- Middle section of a waterproof model servo. It holds the motor, angle sensor and lower output bearing, and leads 1.5 W of motor heat outside.
- Datum: body centre in plan, z from the servo's underside. The part fills z = 3 to 17.4 and passes a 23.5 x 13.5 mm opening.
- Motor: 10 across, 12 long, at x = 5.5, front at z = 14, entered from below.
- At x = -5.5: a bearing of 9 x 2.5, underside z = 11.9, entered from above, 126 N radial. Below it an 8 mm potentiometer, whose ear seats at z = 9 with a 1.2 mm screw at (-1.06, 3.73).
- Gear plate, 21.1 x 10.8, on z = 14, hollowed below for the top 0.4 of the bearing. The top cap's pilot, 21.16 x 10.86, enters above it. Both are notched at the corners for the screws.
- Circuit board, 10.6 wide, x = -10.15 to 2.9, top face z = 4.6, with components above. It is cut out round the motor and the screws.
- Four 1.2 mm screws pass at (±9.6, ±4.6).
- Cord gaskets seal on both end faces.
- Mud and water; 50,000 a year.

Heat decides the material: 6063 aluminium conducts far better than a moulded plastic, and it anodises against mud and water. The outline and both round bores run straight through, so the part starts as a sawn length of extruded profile. The ends are milled and the screw holes drilled. The bores need finishing too: as extruded they vary by about 0.15 either way, and the motor has only 0.05 of play. Extrude them at 9.5 and 7.5, then bore them to size in one clamping with the upper recess.

- The motor bore is 10.05, a close gap for heat to cross.
- The sensor's bore is 8.05. Opened to 9 from above, it leaves a 0.475 shoulder under the bearing's outer ring.
- The upper recess, 21.2 x 10.9, seats the plate and guides the cap. It leaves walls of 0.9 and 1.05, whose flat ends take the gasket.
- Below, a recess to z = 4.6 takes the board. A smaller one, 1.3 deeper, clears its components and leaves a ledge for the board's edges.
- A 3 mm slot receives the sensor's ear and sets its angle.
- Screw holes are 1.45. The thinnest wall, 0.41, lies between them and the motor.

The model, in FreeCAD:

```python
"""Middle case."""

import math
import FreeCAD as App
import Part
from FreeCAD import Vector

CASE_L, CASE_W, CASE_R = 23, 13, 0.6
LOW_JOINT, TOP_JOINT = 3, 17.4  # heights of the two case joints
LEAD_IN = 0.3
OUT_X = -5.5  # output axis
SCREW_X, SCREW_Y = 9.6, 4.6
SCREW_CLEAR = 1.45
RECESS_L, RECESS_W, POCKET_R = 21.2, 10.9, 1.6
BOARD_SEAT_FROM, BOARD_SEAT_TO, BOARD_SEAT_W = -10.3, 4.2, 10.9
PARTS_ROOM_FROM, PARTS_ROOM_TO, PARTS_ROOM_W, PARTS_ROOM_H = -10, 3.2, 9.9, 1.3
STAGE_1 = (7, 26, 4.85, 0.08, 0.05)
STAGE_4 = (9, 32, 6.15, 0.05, 0)


def centres(stage):
    return stage[2]


MID_X = OUT_X + centres(STAGE_4)  # pin of the first and third compound gears
MOTOR_X = MID_X + centres(STAGE_1)
LOWER_BEARING, LOWER_BEARING_Z = (3, 9, 2.5), 11.9
DECK_Z = 14
MOTOR_BORE = 10.05
POT_Z = 11.2
POT_BORE = 8.05
POT_H = 3
POT_EAR_R = 5.8
POT_EAR_ANGLE = 40
POT_EAR_T = 0.8
EAR_ROOM_W = 3
POT_SCREW_PILOT = 1.1
BOARD_Z = 3.8
BOARD_T = 0.8
CORNERS = [(i * SCREW_X, j * SCREW_Y) for i in (-1, 1) for j in (-1, 1)]


def polar(r, degrees):
    return (r * math.cos(math.radians(degrees)), r * math.sin(math.radians(degrees)))


def rounded_box(x_from, x_to, width, radius, z, height):
    """Box centred on y = 0, with rounded upright edges."""
    box = Part.makeBox(x_to - x_from, width, height, Vector(x_from, -width / 2, z))
    return box.makeFillet(radius, [e for e in box.Edges if e.BoundBox.ZLength > height / 2])


POT_EAR, POT_EAR_Z = polar(POT_EAR_R, POT_EAR_ANGLE), POT_Z - POT_H + POT_EAR_T

case = rounded_box(-CASE_L / 2, CASE_L / 2, CASE_W, CASE_R, LOW_JOINT, TOP_JOINT - LOW_JOINT)
case = case.cut(Part.makeCylinder(MOTOR_BORE / 2, TOP_JOINT, Vector(MOTOR_X, 0, 0)))
case = case.cut(Part.makeCylinder(POT_BORE / 2, TOP_JOINT, Vector(OUT_X, 0, 0)))

# seat of the gear deck and of the top cap's pilot
case = case.cut(rounded_box(-RECESS_L / 2, RECESS_L / 2, RECESS_W, POCKET_R, DECK_Z, TOP_JOINT - DECK_Z))

# seat of the lower bearing
bearing_r = LOWER_BEARING[1] / 2
case = case.cut(Part.makeCylinder(bearing_r, DECK_Z - LOWER_BEARING_Z, Vector(OUT_X, 0, LOWER_BEARING_Z)))
case = case.cut(Part.makeCone(bearing_r, bearing_r + LEAD_IN, LEAD_IN, Vector(OUT_X, 0, DECK_Z - LEAD_IN)))

# seat of the board
case = case.cut(rounded_box(BOARD_SEAT_FROM, BOARD_SEAT_TO, BOARD_SEAT_W, POCKET_R,
                            LOW_JOINT, BOARD_Z + BOARD_T - LOW_JOINT))

# room for its parts, inside a ledge
case = case.cut(rounded_box(PARTS_ROOM_FROM, PARTS_ROOM_TO, PARTS_ROOM_W, POCKET_R,
                            BOARD_Z + BOARD_T, PARTS_ROOM_H))

# slot that clocks the potentiometer by its ear
ear_x, ear_y = OUT_X + POT_EAR[0], POT_EAR[1]
slot = Part.makeBox(POT_EAR_R, EAR_ROOM_W, POT_EAR_Z - LOW_JOINT, Vector(0, -EAR_ROOM_W / 2, LOW_JOINT))
slot.rotate(Vector(0, 0, 0), Vector(0, 0, 1), POT_EAR_ANGLE)
slot.translate(Vector(OUT_X, 0, 0))
slot_end = Part.makeCylinder(EAR_ROOM_W / 2, POT_EAR_Z - LOW_JOINT, Vector(ear_x, ear_y, LOW_JOINT))
case = case.cut(slot.fuse(slot_end).removeSplitter())
case = case.cut(Part.makeCylinder(POT_SCREW_PILOT / 2, DECK_Z - POT_EAR_Z, Vector(ear_x, ear_y, POT_EAR_Z)))

for x, y in CORNERS:
    case = case.cut(Part.makeCylinder(SCREW_CLEAR / 2, TOP_JOINT, Vector(x, y, 0)))

result = case.removeSplitter()
Part.show(result)
```
